This is the outer arm's main body on a SCARA robot: 200 a year, indoors, swinging fast, so light. Positions run from the elbow axis along the arm, heights from the underside. At 0, an elbow reducer enters from below (flange 145 mm, body 124, seat at height 11, sixteen M6 on 134 mm), and its motor adapter, 146 mm across, sits above at height 36. At 600 a wrist reducer enters from below (flange 110 x 14 mm, body 86, eight M5 on 98 mm). Two ball bushings, 28 x 70 mm, stand at 539, 46 mm to each side. A flat deck with lift and motors closes the top at height 115; belts run beneath it between pulleys at 245, 398, 538 and 600 and must be changeable from below. A stop pin with a 16 mm core hangs at 180. The lift pushes with up to 1,900 N at 538, and another arm passes 11 mm underneath. A cover over the elbow hangs two tabs in the rim, one on each side, from 265 to 295 and 11.5 mm deep, each held by an M3 screw at 272. A flat key, 6.35 mm wide, sets the elbow's zero between the two arms, and a transport bracket takes an M8 screw in one flank at 299.

Reducers enter from below and motors from above, so the body is an open tub that the deck closes. I sand cast it in A356: light, and able to form floors, bosses and ribs in one piece.

The beam is 142 mm wide. Its walls are about 10 mm thick and thin to 8 at the rim; the inside widens upward, which gives the core its draft. The bosses, the ribs and the floor's steps at the elbow and the nose lean by 1 degree as well, which adds up to 1.8 mm to a side at the foot: with upright sides, up to 105 mm high, they would tear the sand as the core leaves its box. Their roots have a radius of 2.5 mm; where the model leaves one sharp, it must still get that radius in the core box. A window of 292 x 80 mm in the floor lets the belts out and supports the core. There the side walls carry the load: 1,900 N on the tool's axis x 384 mm to the window's elbow end, over two walls taken as 8 x 115 mm, is about 21 MPa.

The floor thickens to 36 mm at the elbow and 28 at the nose, for the reducers' seats. Bosses 76 mm high hold the bushings over their full 70 mm, and are cut back round the screw so that a belt passes its pulley. A rib ties the stop pin's boss to both walls.

Both reducer seats and the bushing bores are cut in one set-up, which keeps their axes parallel.

The model, in CadQuery:

```python
"""Forearm. The elbow axis, J2, stands at x = 0 and the arm runs toward -X, so that 600 along it is x = -600."""

from math import acos, cos, radians, sin, tan
import cadquery as cq


def polar(pcd, count, start=0.0, centre=(0, 0)):
    turns = [radians(start + 360 * k / count) for k in range(count)]
    return [(centre[0] + pcd / 2 * cos(a), centre[1] + pcd / 2 * sin(a)) for a in turns]


def both_sides(*points):
    return [(x, side * y) for x, y in points for side in (1, -1)]


class Metric:
    def __init__(self, pitch, core, clear, head, counterbore, key, depth):  # depth: of a blind thread
        self.pitch, self.core, self.clear, self.head = pitch, core, clear, head
        self.counterbore, self.key, self.depth = counterbore, key, depth


M = {3: Metric(0.5, 2.5, 3.4, 5.5, 6.5, 2.5, 8), 4: Metric(0.7, 3.3, 4.5, 7, 8, 3, 10), 5: Metric(0.8, 4.2, 5.5, 8.5, 9.5, 4, 13),
     6: Metric(1, 5, 6.6, 10, 11, 5, 15), 8: Metric(1.25, 6.8, 9, 13, 14, 6, 20), 10: Metric(1.5, 8.5, 11, 16, 17.5, 8, 22),
     12: Metric(1.75, 10.2, 13.5, 18, 20, 10, 26)}
LEAD_IN = 0.5
DRAFT, ROOT_R, DRILL_POINT = 1, 2.5, 140
DOWEL = 6
DOWEL_DEPTH = 8
DOWEL_TIGHT = 5.98
COVER_SCREW = 3
LINK = 600
GAUGE_W, GAUGE_DEPTH = 6.35, 4  # with the elbow at zero, a flat key enters this slot and one in the arm below
FORE_GAUGE = (0, 67, 90)


class RV20:
    flange, body, pcd, screw = 145, 124, 134, 6


CASE_SCREWS = 16
WINDOW_R = 12
RV20_H = 11  # the J2 flange's seat above the forearm's underside
J2_PIN_X = -180
PIN_CORE = 16
PIN_SINK = 36
PIN_BOSS = (40, 70)
PIN_SCREW = 12
PIN_TAPPED = 23
FORE_H, FORE_PARTING, FORE_BLEND, FORE_HALF = 115, 72, 100, 71
FORE_SHOULDER, FORE_DRAFT, FORE_EDGE = 109, 1 / 50, 3  # above this height the hub rounds over to the elbow cover; slope of the flanks there; radius of the lower edge
FORE_ROWS = [(0, 81, 70, 7), (36, 87.5, 71, 2.5), (FORE_PARTING, 89.7, 71.8, 0), (95, 88.6, 71.4, 0),
             *[(z, hub, FORE_HALF + (FORE_H - z) * FORE_DRAFT, 0) for z, hub in ((FORE_SHOULDER, 87.2), (112, 86.3), (114, 84.7), (FORE_H, 82.8))]]  # height, hub radius, half width, nose set back
ROOM_ROWS = [(10, 74, 60, 5), (FORE_H + 10, 77.5, 63, 0)]
HUB_FLOOR, HUB_FLOOR_X, NOSE_FLOOR, FORE_RIBS, FORE_RIB, CAST_STOCK = 36, -84, 28, (-486, -322, -190), (8, 34), 3  # the last rib ties the stop pin's boss to both walls
BELT_WINDOW, BELT_RECESS, BELT_HATCH_X, BELT_HATCH_SINK, BELT_HATCH_PLAY = (292, 80), (316, 112), -362, 4.5, 2
BELT_HATCH_SCREWS = both_sides((-456, 48), (-350, 48), (-236, 48))  # M4, which also hold the casting on the mill
QUILL_X = -LINK
SCREW_X = -538
ROD_BACK = 61
ROD_Y = 46
RODS = both_sides((QUILL_X + ROD_BACK, ROD_Y))
BUSHING, BUSHING_BOSS, ROD_HOLE = (28, 70), (42, 76), 18  # LM16LUU
BELT_WAY = (58, 16)  # across and deep: cut into both bosses round the screw, so that either belt passes its pulley with 10 mm of room
BUSHING_SCREWS = both_sides((RODS[0][0] - 13, ROD_Y + 13))
DECK_SCREWS = both_sides((-605, 58), (-492, 54), (-316, 58), (FORE_RIBS[-1], 55))  # the second pair holds the deck down inside the lift's post, which stands on it, where a hex bit on a long bar reaches it from above
DECK_DOWELS, DECK_BOSS = [(-480, 58), (-328, -58)], 18
DECK_BOSSES = [(DECK_SCREWS[0][0], DECK_BOSS, 49), (FORE_RIBS[0], 30, 46), (-299, 84, 52), (DECK_SCREWS[-1][0], DECK_BOSS, 46)]  # x, length, inner face
J2_ADAPTER_D = 146
SMALL_EYE = 8
STRAP_AT, STRAP_THREAD = (DECK_BOSSES[2][0], FORE_ROWS[2][2], FORE_PARTING), 12  # for the transport bracket that ties the folded forearm to an eyebolt
WAVE_FLANGE = 110
WAVE_FLANGE_H = 14
WAVE_BODY = 86
WAVE_PCD = 98
WAVE_SCREW = 5
DECK_TAIL_HALF = 63
SEAM = 0.5
HOOD_BACK = -295
ELBOW_SCREW_AT, TAB_END, TAB_H, NOTCH_R = (-272, 109.5), -265, 11.5, 3.175  # each of the cover's two tabs lies in a notch of the forearm's rim
NOTCH_X, NOTCH_Y, NOTCH_H = (HOOD_BACK - NOTCH_R, TAB_END + NOTCH_R), DECK_TAIL_HALF + 0.3, TAB_H + SEAM


def above(points, z):
    """Places on a face that looks up; the Z of a place points out of the metal."""
    return [cq.Location((x, y, z)) for x, y in points]


def below(points, z):
    return [cq.Location((x, y, z), (1, 0, 0), 180) for x, y in points]


def facing(points, normal):
    return [cq.Location(cq.Plane(origin=p, normal=normal)) for p in points]


def on_flanks(points, half):
    """Places at (x, height) on both side faces."""
    return [place for side in (1, -1) for place in facing([(x, side * half, h) for x, h in points], (0, side, 0))]


def turned(profile):
    """A solid of revolution about Z from (diameter, z) corners."""
    return cq.Workplane("XZ").polyline([(d / 2, z) for d, z in profile]).close().revolve(360, (0, 0, 0), (0, 1, 0))


def bore(profile, places):
    """The cutter for a hole of this (diameter, depth) profile at each place."""
    cutter = turned([(0, 0), *[(d, -depth) for d, depth in profile], *([(0, -profile[-1][1])] if profile[-1][0] else [])]).val()
    return cq.Compound.makeCompound([cutter.moved(place) for place in places])


def drill_tip(d):
    return d / 2 / tan(radians(DRILL_POINT / 2))


def plain(d, depth):
    return [(d, 0), (d, depth)]


def seat(d, depth):
    return [(d + 2 * LEAD_IN, 0), (d, LEAD_IN), (d, depth)]


def core_depth(m, depth=None):
    return (depth or M[m].depth) + 3 * M[m].pitch


def tapped(m, depth=None):
    depth, core, end = depth or M[m].depth, M[m].core, core_depth(m, depth)
    return [(m, 0), (m, depth), (core, depth), (core, end), (0, end + drill_tip(core))]


def reamed(d=DOWEL, depth=DOWEL_DEPTH):
    return [(d, 0), (d, depth), (d - 0.2, depth), (d - 0.2, depth + 1), (0, depth + 1 + drill_tip(d - 0.2))]


def disc(d, z0, z1, at=(0, 0)):
    """A round boss with draft, of this diameter at half its height."""
    lean = (z1 - z0) / 2 * tan(radians(DRAFT))
    return cq.Solid.makeCone(d / 2 + lean, d / 2 - lean, z1 - z0, cq.Vector(*at, z0))


def slab(x0, x1, width, z0, z1):
    """A floor or rib across the arm; its two faces along X have draft, and stand at x0 and x1 at half its height."""
    lean = (z1 - z0) / 2 * tan(radians(DRAFT))
    section = [(x0 - lean, z0), (x1 + lean, z0), (x1 - lean, z1), (x0 + lean, z1)]
    return cq.Workplane("XZ", origin=(0, width / 2, 0)).polyline(section).close().extrude(width).val()


def gauge_slot(gauge, z):
    """A mastering slot along Y, from this height up."""
    x, start, end = gauge
    return (
        cq.Workplane("XY", origin=(x, (start + end) / 2, z))
        .slot2D(end - start + GAUGE_W, GAUGE_W, 90)
        .extrude(GAUGE_DEPTH)
    )


def rounded(core, edges):
    blended = core.fillet(ROOT_R, edges)
    if not blended.isValid():
        raise ValueError("the fillet left an invalid solid")
    return blended.clean()


def blend_roots(core, tools, top):
    """Cuts a floor, rib or bosses from a core and rounds the edges where they meet it, below its top."""
    old = core.Edges() + [e for tool in tools for e in tool.Edges()]
    core = core.cut(*tools).clean()
    new = cq.Compound.makeCompound(core.Edges()).cut(*old).Edges()
    roots = [e for e in new if e.positionAt(0.5).z < top - 1]
    try:
        return rounded(core, roots)
    except Exception:  # then each by itself
        for middle in [e.positionAt(0.5) for e in roots]:
            for root in [e for e in core.Edges() if (e.positionAt(0.5) - middle).Length < 0.01][:1]:
                try:
                    core = rounded(core, [root])
                except Exception:  # a smooth seam, which needs none, or a root that is left sharp here and gets its radius in the core box
                    pass
    return core


def case_holes(rv):
    return polar(rv.pcd, CASE_SCREWS, 180 / CASE_SCREWS)


WAVE_HOLES = polar(WAVE_PCD, 8, 22.5)


def fore_plan(z, hub, half, set_back):
    """The outline seen from above: a hub blended into a beam, which ends in a round nose."""
    angle = acos((half + FORE_BLEND) / (hub + FORE_BLEND))
    beam_x, end_x = -(hub + FORE_BLEND) * sin(angle), QUILL_X + set_back
    rim_x, rim_y = -hub * sin(angle), hub * cos(angle)
    mid_x = beam_x + FORE_BLEND * sin(angle / 2)
    mid_y = half + FORE_BLEND * (1 - cos(angle / 2))
    return (
        cq.Workplane("XY", origin=(0, 0, z))
        .moveTo(rim_x, -rim_y)
        .threePointArc((hub, 0), (rim_x, rim_y))
        .threePointArc((mid_x, mid_y), (beam_x, half))
        .lineTo(end_x, half)
        .threePointArc((end_x - half, 0), (end_x, -half))
        .lineTo(beam_x, -half)
        .threePointArc((mid_x, -mid_y), (rim_x, -rim_y))
        .close()
        .val()
    )


def fore_body():
    body = cq.Workplane("XY")
    for low, high in ((0, FORE_PARTING), (FORE_PARTING, FORE_SHOULDER), (FORE_SHOULDER, FORE_H)):
        body = body.union(cq.Solid.makeLoft([fore_plan(*row) for row in FORE_ROWS if low <= row[0] <= high]))
    return body.edges("<Z").fillet(FORE_EDGE)


def fore_room():
    """The cored inside of the tub, less its floors, bosses and ribs, which widen by the draft toward the foot."""
    top, wide = ROOM_ROWS[-1][0], 4 * FORE_HALF
    room = cq.Workplane(obj=cq.Solid.makeLoft([fore_plan(*row) for row in ROOM_ROWS])).edges("<Z").fillet(5).val()
    room = blend_roots(room, [slab(HUB_FLOOR_X, wide, wide, 0, HUB_FLOOR + CAST_STOCK)], top)
    room = blend_roots(room, [slab(QUILL_X - wide, RODS[0][0], wide, 0, NOSE_FLOOR)], top)

    across, height = BUSHING_BOSS
    foot = across + 2 * height * tan(radians(DRAFT))
    bosses = [
        cq.Workplane("XY", origin=(x, y * 1.5, height))
        .slot2D(ROD_Y + across, across, 90)
        .workplane(offset=-height)
        .slot2D(ROD_Y + foot, foot, 90)
        .loft()
        .val()
        for x, y in RODS
    ]
    room = blend_roots(room, bosses, top)

    lean = (top + 1) * tan(radians(DRAFT))  # what the draft adds to each side of a deck boss at z = 0
    for x, length, inside in DECK_BOSSES:
        plan = (
            cq.Sketch()
            .push(both_sides((x, inside + DECK_BOSS)))
            .rect(length + 2 * lean, 2 * (DECK_BOSS + lean))
            .reset()
            .vertices()
            .fillet(2 + lean)  # small corners, which leave room for the root between them and the wall
        )
        bosses = cq.Workplane("XY").placeSketch(plan).extrude(top + 1, taper=DRAFT).solids().vals()
        room = blend_roots(room, bosses, top)
    room = blend_roots(room, [disc(PIN_BOSS[0], 0, PIN_BOSS[1], (J2_PIN_X, 0))], top)
    for x in FORE_RIBS:
        room = blend_roots(room, [slab(x - FORE_RIB[0] / 2, x + FORE_RIB[0] / 2, wide, 0, FORE_RIB[1])], top)
    return room


def hatch_opening(size, top, reach, taper):
    """A drafted prism from this height down past the underside by reach."""
    def plan(grow):
        return cq.Sketch().rect(size[0] + 2 * grow, size[1] + 2 * grow).vertices().fillet(WINDOW_R + grow)

    depth = top + reach
    foot = plan(-depth * tan(radians(taper))).moved(cq.Location((0, 0, -depth)))
    return cq.Workplane("XY", origin=(BELT_HATCH_X, 0, top)).placeSketch(plan(0), foot).loft()


def belt_recess():
    return hatch_opening(BELT_RECESS, BELT_HATCH_SINK, 1, -10 * DRAFT).edges(">Z").fillet(BELT_HATCH_PLAY)


def belt_window(reach=1):
    return hatch_opening(BELT_WINDOW, ROOM_ROWS[0][0] + 2 * ROOT_R, reach, 2 * DRAFT)


quill = (QUILL_X, 0)
fore = (
    fore_body()
    .cut(fore_room())
    .cut(belt_recess())
    .cut(belt_window())
    .cut(bore(plain(4, ROOM_ROWS[0][0] - BELT_HATCH_SINK), below(BELT_HATCH_SCREWS, BELT_HATCH_SINK)))
)
# Elbow: the reducer's case from below, the motor adapter from above
fore = (
    fore.cut(bore(seat(RV20.flange + 1, RV20_H), below([(0, 0)], 0)))
    .cut(bore(seat(RV20.body, HUB_FLOOR), below([(0, 0)], RV20_H)))
    .cut(bore(plain(J2_ADAPTER_D + 1, CAST_STOCK + 1), above([(0, 0)], HUB_FLOOR + CAST_STOCK + 1)))
    .cut(bore(plain(M[RV20.screw].clear, HUB_FLOOR - RV20_H), below(case_holes(RV20), RV20_H)))
    .cut(bore(seat(PIN_CORE, PIN_SINK), below([(J2_PIN_X, 0)], 0)))
    .cut(bore(tapped(PIN_SCREW, PIN_TAPPED), below([(J2_PIN_X, 0)], PIN_SINK)))
    .cut(gauge_slot(FORE_GAUGE, 0))
    .cut(bore(tapped(SMALL_EYE, STRAP_THREAD), facing([STRAP_AT], (0, 1, 0))))
)
# Nose: the strain-wave reducer and both bushings from below
fore = (
    fore.cut(bore(seat(WAVE_FLANGE + 1, WAVE_FLANGE_H), below([quill], 0)))
    .cut(bore(seat(WAVE_BODY, NOSE_FLOOR - WAVE_FLANGE_H), below([quill], WAVE_FLANGE_H)))
    .cut(bore(plain(WAVE_SCREW, NOSE_FLOOR - WAVE_FLANGE_H), below([(QUILL_X + x, y) for x, y in WAVE_HOLES], WAVE_FLANGE_H)))
    .cut(bore(seat(*BUSHING) + [(ROD_HOLE, BUSHING[1]), (ROD_HOLE, BUSHING_BOSS[1])], below(RODS, 0)))
    .cut(bore(tapped(4), below(BUSHING_SCREWS, 0)))
    .cut(bore(seat(*BELT_WAY), above([(SCREW_X, 0)], BUSHING_BOSS[1])))
)
# Rim: the deck's screws and dowels, and a notch for each tab of the elbow cover
notches = (
    cq.Workplane("XY", origin=(0, 0, FORE_H))
    .pushPoints(both_sides((sum(NOTCH_X) / 2, NOTCH_Y + NOTCH_H)))
    .rect(NOTCH_X[1] - NOTCH_X[0], 2 * NOTCH_H)
    .extrude(-NOTCH_H)
    .edges("|Z")
    .fillet(NOTCH_R)
)
fore = (
    fore.cut(bore(tapped(6), above(DECK_SCREWS, FORE_H)))
    .cut(bore(reamed(DOWEL_TIGHT), above(DECK_DOWELS, FORE_H)))
    .cut(notches)
    .cut(bore(tapped(COVER_SCREW), on_flanks([ELBOW_SCREW_AT], NOTCH_Y)))
)

result = fore
```
